- Cross wall behind four battery bays. It carries their floating connectors and the fans, and backs the modules' stops (100 N each).
- Datum: x from the middle, y back from the frame's front, z up from its underside. Front face: y 558.2.
- Frame: floor z 1.2, ceiling 128.8, side walls x = ±216.3. Pressed channels bring the walls in to ±213.8 between z 13 and 73, back to y 570.
- Top: a fixed cover ends at y 572, and a removable one starts there. Both need a seat; their side flanges hang down to z 116.5.
- Connectors: openings 90 x 50 at x = ±74, z 32.4 and 96.8, with hangers at x = ±19 and ±129.
- Fans: 57 mm bores at x = ±178, z 34.5 and 95.5, on plates held at x = ±141, z 15 and 115.
- Stops: dividers' flanges, x within ±13.5, z 8 to 122.
- 2,000 a year.

Everything at the back of the bays hangs on this wall, so it is one sheet with a flange on each of its four sides. Turret punching suits its many openings at 2,000 a year, and 1.2 mm galvanised steel needs no paint.

The side flanges stand only between z 78 and 114.5. Lower down the walls' channels are in the way, and above them hang the covers' flanges. Below z 78 the web is 427 mm wide and slips between the channels with 0.3 mm a side.

The top flange is 27 mm deep, twice the bottom one, because it seats two covers. The front one is riveted to it. The rear one is screwed into three tapped collars, so it comes off alone.

Four 54 mm holes open to the fans. Round each, four 7 mm holes clear the fan screws' heads, should one stand proud of its plate. The dividers' stop flanges are riveted to the web's middle, which takes the modules' push.

The part in build123d (millimetres):

```python
"""Bulkhead."""

from build123d import *

RIGHT = (1, 0, 0)
FRONT = (0, -1, 0)
REAR = (0, 1, 0)
DOWN = (0, 0, -1)
UP = (0, 0, 1)
SIDES = (1, -1)
WIDTH = 435
HEIGHT = 130
SHEET = 1.2
OUT_X = WIDTH / 2
IN_X = OUT_X - SHEET
MID_Z = HEIGHT / 2
CEILING_Z = HEIGHT - SHEET
SHELF_Z = MID_Z + SHEET / 2  # upper face
FLANGE, FLANGE_FIX = 13.5, 8.5  # a flange's edge and its fasteners, from the outside of the bend
COVER_EDGE_Z = HEIGHT - FLANGE
SEAM_Y = 572
CHANNEL_DEPTH = 2.5
CHANNEL_X = IN_X - CHANNEL_DEPTH  # its face toward the bay
WEB_HOLE_D, WEB_HOLE_XS, WEB_HOLE_Z, RIM_HOLE_X, RIM_HOLE_PITCH = 3, (40, 80, 120), 64, 210, 42  # in the bulkhead: between the windows, beside the fans
BULKHEAD_FLANGE_Z = (78, COVER_EDGE_Z - 2)
MODULE_X = 3  # inboard side from the frame's middle
MODULE_H = 62.4
MODULE_L = 557
TOP = MODULE_H / 2
BAY_ZS = (SHEET + TOP, SHELF_Z + TOP)
WINDOW_X, WINDOW_H = (26, 116), 50
CARRIER_EAR_XS = (16, 126)
BULKHEAD_Y = MODULE_L + SHEET
BEHIND_Y = BULKHEAD_Y + SHEET
FAN_X, FAN_PITCH = 178, 61
FAN_T = 25
FAN_HOLES = 50
GRILLE_D = 54
FAN_EAR_AT = (37, 50)
FAN_HEAD_CLEAR = 7
SINK_D = 4.7
SINK_HOLE_D = 3.4
RIVET_HOLE_D = 3.1
STANDOFF_D = 4.2
COLLAR_H = {2: 0.8, 3: 1.1}  # by thread size
STOP_RIVET_ZS = (-48, -16, 16, 48)
BULKHEAD_RIVET_XS, BULKHEAD_RIVET_Y, BULKHEAD_RIVET_ZS = (-132, 0, 132), BULKHEAD_Y + FLANGE_FIX, (85, 108)
SERVICE_XS = (-137, 0, 137)


def spot(x, y, z, out, along=None):
    """A place whose z axis points out of a face, toward the head of a fastener."""
    return Plane((x, y, z), along or (REAR if out[0] else RIGHT), out).location


def on_sides(points, x=OUT_X):
    return [spot(s * x, y, z, (s, 0, 0)) for s in SIDES for y, z in points]


def lifted(spots, height):
    return [p * Pos(0, 0, height) for p in spots]


def far_side(spots, grip):
    return [p * Pos(0, 0, -grip) * Rot(180, 0, 0) for p in spots]


def middle(pair):
    return (pair[0] + pair[1]) / 2


def span(pair):
    return pair[1] - pair[0]


def about(centre, size):
    return (centre - size / 2, centre + size / 2)


BAYS = [Location((s * MODULE_X, 0, z), (0, 0 if s > 0 else 180, 0)) for s in SIDES for z in BAY_ZS]
TURNED_OVER = Location((0, 0, HEIGHT), (0, 180, 0))
STOP_RIVETS = [spot(s * FLANGE_FIX, MODULE_L, MID_Z + z, FRONT) for s in SIDES for z in STOP_RIVET_ZS]
BULKHEAD_SIDE_RIVETS = on_sides([(BULKHEAD_RIVET_Y, z) for z in BULKHEAD_RIVET_ZS])
BULKHEAD_FOOT_RIVETS = [spot(x, BULKHEAD_RIVET_Y, 0, DOWN) for x in BULKHEAD_RIVET_XS]
BULKHEAD_HEAD_RIVETS = [TURNED_OVER * p for p in BULKHEAD_FOOT_RIVETS]
BULKHEAD_RIVETS = BULKHEAD_SIDE_RIVETS + BULKHEAD_FOOT_RIVETS + BULKHEAD_HEAD_RIVETS
COVER_FRONT_SCREWS = [spot(x, SEAM_Y + FLANGE / 2, HEIGHT, UP) for x in SERVICE_XS]
FAN_PLATES = [spot(s * FAN_X, BEHIND_Y, MID_Z, FRONT, (-s, 0, 0)) for s in SIDES]
FAN_EARS = [Pos(FAN_EAR_AT[0], s * FAN_EAR_AT[1]) for s in SIDES]
FAN_STUDS = far_side([plate * ear for plate in FAN_PLATES for ear in FAN_EARS], -SHEET)
FANS = [spot(s * FAN_X, BEHIND_Y + SHEET + FAN_T, z, FRONT, (0, 0, -s)) for s in SIDES for z in about(MID_Z, FAN_PITCH)]
FAN_CORNERS = [Pos(x, y) for x in about(0, FAN_HOLES) for y in about(0, FAN_HOLES)]
FAN_SCREWS = lifted([fan * corner for fan in FANS for corner in FAN_CORNERS], FAN_T + SHEET)
CARRIER_STANDOFFS = [spot(x, BULKHEAD_Y, 0, REAR) for x in CARRIER_EAR_XS]


def rounds(spots, d, z0, z1, end_d=None, mode=Mode.ADD):
    """A cylinder at each spot from z0 up to z1 on its axis, or a cone from d to end_d."""
    with Locations(*lifted(spots, (z0 + z1) / 2)):
        if end_d is None:
            Cylinder(d / 2, z1 - z0, mode=mode)
        else:
            Cone(d / 2, end_d / 2, z1 - z0, mode=mode)


def bores(spots, d, z0, z1, end_d=None):
    rounds(spots, d, z0, z1, end_d, Mode.SUBTRACT)


def countersinks(spots, t, hole=SINK_HOLE_D, sink=SINK_D):
    bores(spots, hole, -t, 0)
    bores(spots, hole, (hole - sink) / 2, 0, sink)


def rivet_holes(spots):
    countersinks(spots, SHEET, RIVET_HOLE_D)


def collars(spots, under, t, d=3):
    """Extruded and tapped collars, in a sheet that lies so far under the spots."""
    rounds(spots, d + t, -under - t - COLLAR_H[d], -under - t)
    bores(spots, d, -under - t - COLLAR_H[d], -under)


def facing_front(y):
    """A sketch plane in x and z."""
    return Plane.XZ.offset(-y)


def fold(plane, path, t, length, *radii):
    """Bent sheet: path is one face of its section, and the metal lies to the left of it. radii: inside each bend, if not t."""
    near = [Vector(p) for p in path]
    lefts = [(b - a).normalized().rotate(Axis.Z, 90) for a, b in zip(near, near[1:])]
    far = [p + (a + b) * t / (1 + a.dot(b)) for p, a, b in zip(near, lefts[:1] + lefts, lefts + lefts[-1:])]
    with BuildSketch(plane) as section:
        Polygon(*near, *far[::-1], align=None)
        for corners, a, b, inner in zip(zip(near[1:], far[1:]), lefts, lefts[1:], radii or [t] * len(path)):
            for corner, r in zip(corners, (inner + t, inner) if a.cross(b).Z > 0 else (inner, inner + t)):
                fillet(section.vertices().sort_by_distance(corner)[0], r)
    extrude(section.sketch, length, dir=plane.z_dir)


def panes(plane, boxes, radius=0):
    """Rectangles, each given by its two ranges."""
    with BuildSketch(plane) as sketch:
        for us, vs in boxes:
            with Locations((middle(us), middle(vs))):
                if radius:
                    RectangleRounded(abs(span(us)), abs(span(vs)), radius)
                else:
                    Rectangle(abs(span(us)), abs(span(vs)))
    return sketch.sketch


with BuildPart() as bulkhead:
    half, end = CHANNEL_X - 0.3, BULKHEAD_Y + FLANGE
    fold(Plane.YZ.offset(-half), [(SEAM_Y + FLANGE, CEILING_Z), (BULKHEAD_Y, CEILING_Z), (BULKHEAD_Y, SHEET), (end, SHEET)], SHEET, 2 * half)
    fold(Plane.XY.offset(BULKHEAD_FLANGE_Z[0]), [(-IN_X, end), (-IN_X, BULKHEAD_Y), (IN_X, BULKHEAD_Y), (IN_X, end)], SHEET, span(BULKHEAD_FLANGE_Z))
    bores(FANS, GRILLE_D, FAN_T + SHEET, FAN_T + 2 * SHEET)
    bores(FAN_SCREWS, FAN_HEAD_CLEAR, 0, SHEET)
    windows = [(about(s * (MODULE_X + middle(WINDOW_X)), span(WINDOW_X)), about(z, WINDOW_H)) for s in SIDES for z in BAY_ZS]
    extrude(panes(facing_front(BEHIND_Y), windows), SHEET, mode=Mode.SUBTRACT)
    rivet_holes(far_side(BULKHEAD_RIVETS + STOP_RIVETS, 2 * SHEET))
    collars(COVER_FRONT_SCREWS, SHEET, SHEET)
    bores([bay * p for bay in BAYS for p in CARRIER_STANDOFFS], STANDOFF_D, 0, SHEET)
    bores(FAN_STUDS, 3, 0, SHEET)
    small = [(x, WEB_HOLE_Z) for x in WEB_HOLE_XS] + [(RIM_HOLE_X, z) for fan in about(MID_Z, FAN_PITCH) for z in about(fan, RIM_HOLE_PITCH)]
    bores([spot(s * x, BULKHEAD_Y, z, REAR) for s in SIDES for x, z in small], WEB_HOLE_D, 0, SHEET)

result = bulkhead.part
```
